On the side of an outdoor surveying instrument, one key switches it on and triggers measurements. Design the key, which acts on a small switch inside.

- The plastic cover is 2.5 mm thick. Its opening is a trapezium 6.5 mm wide, with long sides of 23.5 and 28.5 mm and 1.5 mm corner radii.
- The switch's top lies 5 mm below the cover's inner face, under the middle of the opening.
- Two posts, 5.4 mm across, stand inside, 25 mm above and 22 mm below that middle.
- The key is pressed with a gloved finger and found by touch.
- It must return by itself and must not hold the switch down at rest.
- No water may pass: IP65, −20 to +50 °C.
- 500 a year.

Key, return spring and seal can be one piece if it is rubber. EPDM stands weather and cold, and it is pressed in a simple mould parted under the flange.

The flange is 1.2 mm thick and reaches 3.5 mm past the opening, short of the posts. Its outer 1.7 mm is the land that bonds to the cover's inner face and keeps water out. Inside that land the rubber thins to a web, 0.6 mm thick and 2 mm wide, which flexes and brings the key back.

The key's body has 0.25 mm of play round it in the opening and narrows by 2° so that it does not bind. It stands 1.8 mm proud, with a shallow dimple for the fingertip. Below, a stem 3.5 mm across ends 0.2 mm above the switch, so the switch is free at rest and a small push closes it.

The part in build123d (millimetres):

```python
"""Trigger key. y points up and z out of the instrument; the middle of the opening is at TRIGGER_AT, and the cover's inner face at z = COVER_H - WALL = 21.5."""

import math
from build123d import *

CUT = Mode.SUBTRACT
WALL = 2.5
COVER_H = 24
KNOB_BOARD_Z = 14
TRIGGER = [(-47, -75, 1.5), (-40.5, -72.5, 1.5), (-40.5, -101, 1.5), (-47, -98.5, 1.5)]
TRIGGER_AT, KEY_FLANGE, KEY_WEB, SWITCH_H, KEY_PLAY = (-43.7, -87), 1.2, 0.6, 2.5, 0.2


def outline(corners):
    """A polygon through (x, y), or (x, y, radius) where the corner is round."""
    with BuildSketch() as sketch:
        Polygon(*[c[:2] for c in corners], align=None)
        for x, y, radius in (c for c in corners if len(c) > 2):
            fillet(sketch.vertices().sort_by_distance((x, y, 0))[0], radius)
    return sketch.sketch


def grown(corners, by):
    """The corners of a counter-clockwise polygon whose sides are moved outward; radii stay."""
    moved = []
    for before, here, after in zip(corners[-1:] + corners, corners, corners[1:] + corners):
        a, b = ((Vector(*q[:2]) - Vector(*p[:2])).normalized().cross(Vector(0, 0, 1)) for p, q in ((before, here), (here, after)))
        point = Vector(*here[:2]) + (a + b) * by / (1 + a.dot(b))
        moved.append((point.X, point.Y, *here[2:]))
    return moved


def prism(sketch, z0, z1, plane=Plane.XY, taper=0.0, mode=Mode.ADD):
    """Extrudes from z0 to z1; with a taper it narrows toward z1."""
    if z1 < z0 and taper:
        plane, sketch, z0, z1 = Plane(plane.origin, plane.x_dir, -plane.z_dir), sketch.mirror(Plane.XZ), -z0, -z1
    for face in (plane.offset(z0) * sketch).faces():
        face = face if face.normal_at().dot(plane.z_dir) > 0 else -face
        extrude(face, z1 - z0, taper=taper, mode=mode)


def posts(points, d, z0, z1, plane=Plane.XY, taper=0.0, mode=Mode.ADD):
    """Round posts or holes, d across at z0; with a taper they narrow toward z1."""
    length, way = abs(z1 - z0), (0, 0, z1 - z0)
    tip = d / 2 - length * math.tan(math.radians(taper))
    bases = [Plane((x, y, z0), (1, 0, 0), way) for x, y in points]
    add([plane.location * (Solid.make_cone(d / 2, tip, length, base) if taper else Solid.make_cylinder(d / 2, length, base)) for base in bases], mode=mode)


corners, floor = TRIGGER[::-1], COVER_H - WALL - KEY_FLANGE
with BuildPart() as key:
    prism(outline(grown(corners, 3.5)), floor, floor + KEY_FLANGE)
    prism(outline(grown(corners, 1.8)), floor + KEY_WEB, floor + KEY_FLANGE, mode=CUT)  # the web that flexes
    prism(outline(grown(corners, -0.25)), floor + KEY_WEB, COVER_H + 1.8, taper=2)
    posts([TRIGGER_AT], 3.5, floor, KNOB_BOARD_Z + SWITCH_H + KEY_PLAY)
    posts([TRIGGER_AT], 2.4, COVER_H + 1.5, COVER_H + 2, mode=CUT)  # the dimple in its middle

result = key.part
```
